Behind a motor's rear shield sits an encoder that must stay dry to IP67, and this is its housing. Taking the shield's flat rear face as datum, the encoder is Ø46, its socket and wires reach 21 mm, and its screw heads reach a radius of 31 mm. Four M4 threads lie in the shield on Ø82 at 45°, and a nitrile gasket 2 mm thick goes between. One side carries a receptacle with a flange 22 mm square, M3 screws on a 16 mm square and a back of Ø11; it stands 16.3 mm off its mounting face and must stay within 65 mm of the axis. Up to 25 mm is free behind the shield. The cover is removed for service, and 20,000 are made yearly.

A closed shell with a flat pad and thin walls is a job for die casting in A380, with milling only where it seals or bears on the shield.

The room is Ø66, round the encoder and its screws, with a neck 23 mm wide to the receptacle. Walls are 2.6 mm and the end 2.2 mm. The outside depth is 23.45 mm from the gasket's seat, or 25 mm from the shield, because the 22 mm flange has to fit on the side; the socket then has about 2 mm over it.

The pad lies 44 mm from the axis, so the receptacle ends at 60.3 mm. It is 8 mm thick, which keeps the M3 threads blind: water at a screw cannot get in. A Ø12 port takes the receptacle's back.

Four ears take the M4 screws and bear on the shield. The gasket's seat is milled 1.55 mm below them, so the rubber is squeezed by 22% however hard the screws are turned. Three sides carry five low ribs each.

CAD program (build123d, mm):

```python
"""Encoder cover. z = 0 is the gasket's seat, 1.55 mm behind the shield's rear face; the cover stands to -z, away from the shield, and the receptacle is at -x."""

import math
from build123d import *

STOCK = 0.5  # on die-cast faces that are machined
DRAFT = 1.5
BLEND = 0.6  # radius in the inside corners of castings
CLEAR = {2.5: 2.9, 3: 3.4, 4: 4.5, 5: 5.5, 6: 6.6}  # clearance holes
PITCH = {2.5: 0.45, 3: 0.5, 4: 0.7, 5: 0.8, 6: 1.0}
GASKET_GAP = 1.55
FLANGE = 130
FLANGE_T = 12
BODY_L = 153  # from the face of the motor's own flange, at its front, to the back of the encoder cover
FRAME_L = 111
FRAME_END = -FLANGE_T - FRAME_L
REAR_T = 5
REAR_FACE = FRAME_END - REAR_T
HOOD_Z = REAR_FACE - GASKET_GAP
HOOD_H = BODY_L + HOOD_Z
HOOD_ID, HOOD_WALL, HOOD_TOP_T, HOOD_RIM_D, HOOD_RIM_T = 66, 2.6, 2.2, 75, 4
HOOD_PCD = 82
HOOD_M = 4
HOOD_ANGLE = 45
HOOD_EAR_D = 11
HOOD_PAD_X, HOOD_PAD_T, HOOD_NECK_W, HOOD_PORT_D, HOOD_PAD_TAP = -44, 8, 23, 12, 5.5
HOOD_SEAT_W, HOOD_SEAT_D = 49, 73.6
HOOD_RIBS, HOOD_RIB_PITCH, HOOD_RIB_W, HOOD_RIB_H = 5, 10, 3, 1.6  # on each of three sides, ten degrees apart
SIGNAL = dict(flange=22, flange_t=2.5, holes=16, shell=16.5, bore=13, length=13, back=11, back_l=5, pin=0.8, cup=1.3, cup_l=3)
RECEPTACLE_M = 3


def polar(radius, angle):
    return radius * math.cos(math.radians(angle)), radius * math.sin(math.radians(angle))


def circle_of(pcd, count, start=0):
    return [polar(pcd / 2, start + k * 360 / count) for k in range(count)]


def square_of(side):
    return [(x * side / 2, y * side / 2) for x, y in ((1, 1), (-1, 1), (-1, -1), (1, -1))]


def lean(height, angle=DRAFT):
    return height * math.tan(math.radians(angle))


def section(*points):
    """A closed half section through (r, z), to revolve about Z."""
    with BuildSketch(Plane.XZ) as half:
        Polygon(*points, align=None)
    return half.sketch


def faces_at(builder, z):
    return builder.faces().filter_by(Plane.XY).filter_by_position(Axis.Z, z - 0.01, z + 0.01)


HOOD_HOLES = circle_of(HOOD_PCD, 4, HOOD_ANGLE)
SPARE = 1.5  # pitches of drilled hole under a blind thread
BEYOND = FLANGE  # a radius outside every piece


def drilled_depth(size, tapped):
    return tapped + SPARE * PITCH[size] + 0.1


def blind_thread(size, tapped):
    """Half section of a tapped hole from z = 0 down, with its countersink, its core hole and the drill's point."""
    r, core, depth = size / 2, (size - PITCH[size]) / 2, drilled_depth(size, tapped)
    return section((0, 0), (r + 0.2, 0), (r, -0.2), (r, -tapped), (core, -tapped), (core, -depth), (0, -depth - lean(core, 20)))


def tapped_hole(size, tapped):
    with BuildPart() as hole:
        revolve(blind_thread(size, tapped), Axis.Z)
    return hole.part


def side_plane(x, z):
    """A plane that faces the connector side, with its own x towards the shaft end."""
    return Plane((x, 0, z), x_dir=(0, 0, 1), z_dir=(-1, 0, 0))


def keyhole(diameter, reach, width, radius, z=0, ears=False):
    """A round with a neck towards the receptacle."""
    with BuildSketch(Plane.XY.offset(z)) as outline:
        Circle(diameter / 2)
        Rectangle(-reach, width, align=(Align.MAX, Align.CENTER))
        if ears:
            with PolarLocations(HOOD_PCD / 2 - HOOD_EAR_D / 2, 4, HOOD_ANGLE):
                SlotCenterToCenter(HOOD_EAR_D, HOOD_EAR_D)
        corners = [v for v in outline.vertices() if v.X < reach + 0.01 or abs(math.hypot(v.X, v.Y) - diameter / 2) < 0.01]
        fillet(corners, radius)
    return outline.sketch


def hood_room(z=0):
    return keyhole(HOOD_ID, HOOD_PAD_X + HOOD_PAD_T, HOOD_NECK_W, 1.5, z)


def hood_rim(reach, z=0, ears=True):
    return keyhole(HOOD_RIM_D, reach, HOOD_NECK_W + HOOD_RIM_D - HOOD_ID, 2, z, ears)


def hood_seat(less=0):
    """Milled out for the gasket; the four ears stay high and bear on the shield."""
    with BuildSketch() as seat:
        Circle(HOOD_SEAT_D / 2 - less)
        with PolarLocations(0, 2, angular_range=180):
            Rectangle(BEYOND, HOOD_SEAT_W - 2 * less)
    return seat.sketch


def encoder_cover_casting():
    reach, mouth = HOOD_PAD_X - STOCK - lean(HOOD_H), GASKET_GAP + STOCK
    with BuildPart() as casting:
        extrude(keyhole(HOOD_ID + 2 * HOOD_WALL, reach, HOOD_NECK_W + 2 * HOOD_WALL, 2.5, mouth), amount=-HOOD_H - mouth, dir=(0, 0, 1), taper=DRAFT)
        fillet(casting.faces().sort_by(Axis.Z)[0].edges(), 1.5)
        with BuildSketch(Plane.XY.offset(mouth)):
            for side in (0, 90, 270):
                with PolarLocations(HOOD_ID / 2 + HOOD_WALL + HOOD_RIB_H, HOOD_RIBS, side - HOOD_RIB_PITCH * (HOOD_RIBS - 1) / 2, HOOD_RIBS * HOOD_RIB_PITCH):
                    RectangleRounded(HOOD_RIB_H + 2 * HOOD_WALL, HOOD_RIB_W, 1, align=(Align.MAX, Align.CENTER))
        extrude(amount=2 - HOOD_H - mouth, taper=DRAFT)
        extrude(hood_rim(reach - 0.2, mouth), amount=-HOOD_RIM_T - mouth, dir=(0, 0, 1), taper=DRAFT)
        extrude(hood_room(mouth), amount=HOOD_TOP_T - HOOD_H - mouth, dir=(0, 0, 1), taper=DRAFT + 0.5, mode=Mode.SUBTRACT)
        fillet(faces_at(casting, HOOD_TOP_T - HOOD_H).edges(), BLEND)
    return casting.part


pad = side_plane(HOOD_PAD_X, -HOOD_H / 2)
with BuildPart() as cover:
    add(encoder_cover_casting())
    split(bisect_by=Plane.XY.offset(GASKET_GAP), keep=Keep.BOTTOM)
    extrude(hood_seat(), amount=GASKET_GAP, dir=(0, 0, 1), mode=Mode.SUBTRACT)
    split(bisect_by=pad, keep=Keep.BOTTOM)
    with Locations(HOOD_HOLES):
        Hole(CLEAR[HOOD_M] / 2)
    with BuildSketch(pad):
        Circle(HOOD_PORT_D / 2)
    extrude(amount=-2 * HOOD_PAD_T, mode=Mode.SUBTRACT)
    with Locations([pad * Pos(x, y) for x, y in square_of(SIGNAL["holes"])]):  # blind, so that no water passes the gasket
        add(tapped_hole(RECEPTACLE_M, HOOD_PAD_TAP), mode=Mode.SUBTRACT)

result = cover.part
```
